The motor that lifts a robot's tool shaft drives a toothed belt. Needed: the pulley on its shaft. Distances are from the motor's mounting face.

- Motor shaft: 11 mm, with a 14 mm shoulder at 7 and its end at 30. A 4 mm wide key lies from 8.5 to 24.5; its top is 7.0 from the axis.
- Belt: 5GT, 12 wide, centred at 23. The ratio needs 22 teeth.
- The belt needs a guide on both sides: two separate rings, 28 mm bore, 1.5 thick, 40 outside.
- Torque: 1.9 N m at peak, reversing at every stroke; up to 4,640 rpm.
- The pulley must not wander along the shaft, and must come off for repair.
- 1,000 a year.

At peak the belt pulls 1.9 / 0.0175 = 110 N, which is light work for aluminium. I turn the pulley from 6061-T6, which keeps its inertia low for a drive that reverses at every stroke, and mill the teeth.

The toothed part is 14 mm wide, 1 mm more than the belt on each side. At each end a 1.5 mm step of 28.08 mm takes a guide ring as a press fit. The tooth roots are at 29.9 mm, so the rings stop against the teeth.

Towards the motor a 24 mm hub runs on until it meets the shaft's shoulder, 7 mm from the motor's face. That fixes the belt's height without measuring. The hub is slimmer than the ring's bore, so the ring passes over it.

The keyway is 4 mm wide and cut right through, 0.3 mm clear of the key's top. An M4 set screw in the hub presses on the key, with 4.7 mm of metal for its thread. It is set with threadlocker, because the reversing load could work a dry screw loose and let the pulley slide off the shaft.

The model, in CadQuery:

```python
"""Lift pulley; z = 0 is the middle of the belt, 23 mm from the motor's mounting face, and +z points towards the motor."""

import math
import cadquery as cq

LEAD_IN = 0.5
MOTOR_SHAFT, MOTOR_KEY = 11, 4  # 200 W with brake
BELT_PITCH = 5
PITCH_LINE = 0.57
LIFT_BELT_W = 12
TOOTH_DEPTH = 2
TOOTH_R = 1.5
FLANK_R = 2.6
TIP_R = 0.5
FLANK_ANGLE = 20
LIFT_TEETH = 22
LIFT_FACE = LIFT_BELT_W + 2
LIFT_SEAT, LIFT_HUB, LIFT_HUB_H, SET_SCREW_Z = 28, 24, 9, 12.3
FLANGE_T = 1.5
FLANGE_PRESS = 0.08


def rotated(p, angle):
    """The point, turned about z by that many degrees."""
    c, s = math.cos(math.radians(angle)), math.sin(math.radians(angle))
    return cq.Vector(c * p.x - s * p.y, s * p.x + c * p.y)


tip_d = lambda teeth: round(teeth * BELT_PITCH / math.pi - 2 * PITCH_LINE, 2)


def groove_centres(teeth):
    """Of the root, flank and tip arcs on the +y side of the groove that lies on the x axis."""
    root = cq.Vector(tip_d(teeth) / 2 - TOOTH_DEPTH + TOOTH_R, 0)
    flank = root + rotated(cq.Vector(0, TOOTH_R - FLANK_R), FLANK_ANGLE)
    a, b, c = flank.Length, tip_d(teeth) / 2 - TIP_R, FLANK_R + TIP_R
    return root, flank, rotated(flank.normalized(), math.degrees(math.acos((a * a + b * b - c * c) / (2 * a * b)))) * b


def toothed(teeth):
    """The section of a 5GT pulley: round roots, curved flanks and rounded tips."""
    root, flank, tip = groove_centres(teeth)
    low, high = [flank + (p - flank).normalized() * FLANK_R for p in (root, tip)]
    land = tip.normalized() * (tip_d(teeth) / 2)
    bottom = root - cq.Vector(TOOTH_R, 0)
    section = cq.Workplane("XY").moveTo(low.x, -low.y)
    for k in range(teeth):
        here, following = 360 * k / teeth, 360 * (k + 1) / teeth
        section = section.threePointArc(rotated(bottom, here), rotated(low, here))
        for p in (high, land):
            section = section.tangentArcPoint(rotated(p, here), relative=False)
        for p in (land, high, low):
            section = section.tangentArcPoint(rotated(cq.Vector(p.x, -p.y), following), relative=False)
    return section.close()


LIFT_SEAT_Z = LIFT_FACE / 2 + FLANGE_T
LIFT_PULLEY_TOP = LIFT_FACE / 2 + LIFT_HUB_H
KEYWAY_TO = MOTOR_SHAFT / 2 + MOTOR_KEY * 0.45  # DIN 6885

flange_seats = (
    cq.Workplane("XY")
    .circle((LIFT_SEAT + FLANGE_PRESS) / 2)
    .extrude(LIFT_SEAT_Z, both=True)
    .edges("%CIRCLE")
    .chamfer(0.3)
)
hub = cq.Workplane("XY").circle(LIFT_HUB / 2).extrude(LIFT_PULLEY_TOP)
keyway = cq.Workplane("XY").box(KEYWAY_TO, MOTOR_KEY, 2 * LIFT_PULLEY_TOP, centered=(False, True, True))
set_screw = cq.Workplane("YZ", origin=(0, 0, SET_SCREW_Z)).circle(4 / 2).extrude(LIFT_HUB)

pulley = (
    toothed(LIFT_TEETH)
    .extrude(LIFT_FACE / 2, both=True)
    .union(flange_seats)
    .union(hub)
    .faces(">Z")
    .workplane(origin=(0, 0, LIFT_PULLEY_TOP))
    .cskHole(MOTOR_SHAFT, MOTOR_SHAFT + 2 * LEAD_IN, 90)
    .cut(keyway)
    .cut(set_screw)
)

result = pulley
```
